- Joins three things on one axis in a robot's base: the base casting, a servo motor hanging below and a strain wave reducer above.
- Datum: the base's top face, z up.
- Base: bore Ø110, at least 10 deep; eight M5 threads on Ø122, the first at 22.5°; top face Ø135.
- Motor: flange at z −10, pilot Ø70 × 3, four M6 screws from below on Ø90 at 45°.
- Reducer: Ø110, seated at z 9, twelve M4 screws from above on Ø102, the first at 0°.
- The reducer's input hub, Ø30, turns through the middle and reaches z −3. Grease must not pass it; a 30 × 47 × 7 shaft seal is available.
- The arm turns 16 mm above the datum. Fitters need a zero mark there. At zero, a notch 2 mm wide through the arm's rim, Ø122, stands at 0°.
- Peak torque 98 N m; tilt 450 N m.
- Quantity: 1,000 yearly.

Everything here must share one axis, so this is a turned ring in 6061-T6. Its spigot enters the base, a recess 2 mm deep centres the reducer, and a Ø70 seat takes the motor's pilot. That seat is 3.5 mm deep for a 3 mm pilot, so the motor bears on its flange.

Between motor and reducer there are only 19 mm. The M6 threads go 13.5 mm up and the M4 threads 8 mm down, so they overlap in depth. Their angles keep the nearest centres about 14 mm apart.

The seal sits in a Ø47 bore, 7 mm deep, on a shoulder left by the Ø40 throat. The rim is 11 mm thick and leaves 5 mm to the arm. The M5 heads are sunk 5.5 mm, just below the surface. A groove 2 mm wide in the top face is the zero mark.

The model, in FreeCAD:

```python
"""J1 ring."""

import math
import FreeCAD as App
import Part
from FreeCAD import Vector


def polar(radius, *angles):
    return [Vector(radius * math.cos(math.radians(a)), radius * math.sin(math.radians(a)), 0) for a in angles]


def circle_of(diameter, count, first=0):
    return polar(diameter / 2, *(first + 360 * k / count for k in range(count)))


PITCH = {3: 0.5, 4: 0.7, 5: 0.8, 6: 1, 8: 1.25}
RUN_OUT = 2.5  # pitches of core hole under a blind thread
LEAD_IN = 0.5  # chamfer on seats and spigots
J1_MOTOR_PILOT, J1_MOTOR_CIRCLE = 70, 90
MOTOR_PILOT = 3
J1_REDUCER_OUTSIDE, J1_REDUCER_CIRCLE = 110, 102
REDUCER_SCREWS = 12
J1_SEAL = 47
SEAL_WIDTH = 7
COLLAR_D = 135
RING_TAPS = circle_of(122, 8, 22.5)
RING_T, RING_SPIGOT, RING_RECESS, RING_THROAT, RING_MARK = 11, 10, 2, 40, 62
RING_SPIGOT_D = J1_REDUCER_OUTSIDE - 0.12  # its seat is too wide for the boring head, and is milled
# kind, size, at, z, depth, way
RING_HOLES = ("plain", 5.8, RING_TAPS, RING_T, RING_T, -1)  # ISO 273 coarse
RING_SINKS = ("plain", 10, RING_TAPS, RING_T, 5.5, -1)
RING_REDUCER_TAPS = ("blind", 4, circle_of(J1_REDUCER_CIRCLE, REDUCER_SCREWS), RING_T - RING_RECESS, 8, -1)
RING_MOTOR_TAPS = ("blind", 6, circle_of(J1_MOTOR_CIRCLE, 4, 45), -RING_SPIGOT, 13.5, 1)
ZERO_NOTCH, ZERO_MARK = 2, (8, 1.5)  # width of the arm's notch and of this groove; the groove's length between the centres of its round ends, and its depth. At zero a 2 mm blade enters both


def section(*points):
    """Half section through the z axis, from (radius, z) points."""
    corners = [Vector(r, 0, z) for r, z in points]
    return Part.Face(Part.makePolygon(corners + corners[:1]))


def turn(*points):
    """A revolved feature about z."""
    return section(*points).revolve(Vector(0, 0, 0), Vector(0, 0, 1), 360)


def drill(*groups):
    """The tools for groups of holes."""
    tools = []
    for kind, size, at, z, depth, way in groups:
        steps = [(0, 0), (size / 2, 0), (size / 2, depth)]
        if kind == "blind":
            core, end = (size - PITCH[size]) / 2, depth + RUN_OUT * PITCH[size]
            steps += [(core, depth), (core, end), (0, end + core * math.tan(math.radians(20)))]
        else:
            steps += [(0, depth)]
        tool = turn(*[(r, z + way * d) for r, d in steps])
        tools += [tool.translated(p) for p in at]
    return tools


def zero_mark(x, z):
    """A short groove along x."""
    x0, x1, r = x - ZERO_MARK[0] / 2, x + ZERO_MARK[0] / 2, ZERO_NOTCH / 2
    outline = Part.Wire([
        Part.LineSegment(Vector(x0, -r, z), Vector(x1, -r, z)).toShape(),
        Part.Arc(Vector(x1, -r, z), Vector(x1 + r, 0, z), Vector(x1, r, z)).toShape(),
        Part.LineSegment(Vector(x1, r, z), Vector(x0, r, z)).toShape(),
        Part.Arc(Vector(x0, r, z), Vector(x0 - r, 0, z), Vector(x0, -r, z)).toShape(),
    ])
    return Part.Face(outline).extrude(Vector(0, 0, -ZERO_MARK[1]))


rim, spigot, recess = COLLAR_D / 2, RING_SPIGOT_D / 2, RING_T - RING_RECESS
throat, seal = RING_THROAT / 2, J1_SEAL / 2
pilot, seat = J1_MOTOR_PILOT / 2, J1_REDUCER_OUTSIDE / 2
pilot_floor = MOTOR_PILOT + 0.5 - RING_SPIGOT

ring = turn(
    # spigot and rim
    (spigot - LEAD_IN, -RING_SPIGOT),
    (spigot, LEAD_IN - RING_SPIGOT),
    (spigot, 0),
    (rim - LEAD_IN, 0),
    (rim, LEAD_IN),
    (rim, RING_T - LEAD_IN),
    (rim - LEAD_IN, RING_T),
    # reducer seat
    (seat + LEAD_IN, RING_T),
    (seat, RING_T - LEAD_IN),
    (seat, recess),
    # seal seat
    (seal + LEAD_IN, recess),
    (seal, recess - LEAD_IN),
    (seal, recess - SEAL_WIDTH),
    # throat
    (throat, recess - SEAL_WIDTH),
    (throat, pilot_floor),
    # motor pilot seat
    (pilot, pilot_floor),
    (pilot, LEAD_IN - RING_SPIGOT),
    (pilot + LEAD_IN, -RING_SPIGOT),
)
ring = ring.cut(zero_mark(RING_MARK, RING_T))
ring = ring.cut(drill(RING_HOLES, RING_SINKS, RING_REDUCER_TAPS, RING_MOTOR_TAPS))

result = ring
Part.show(result)
```
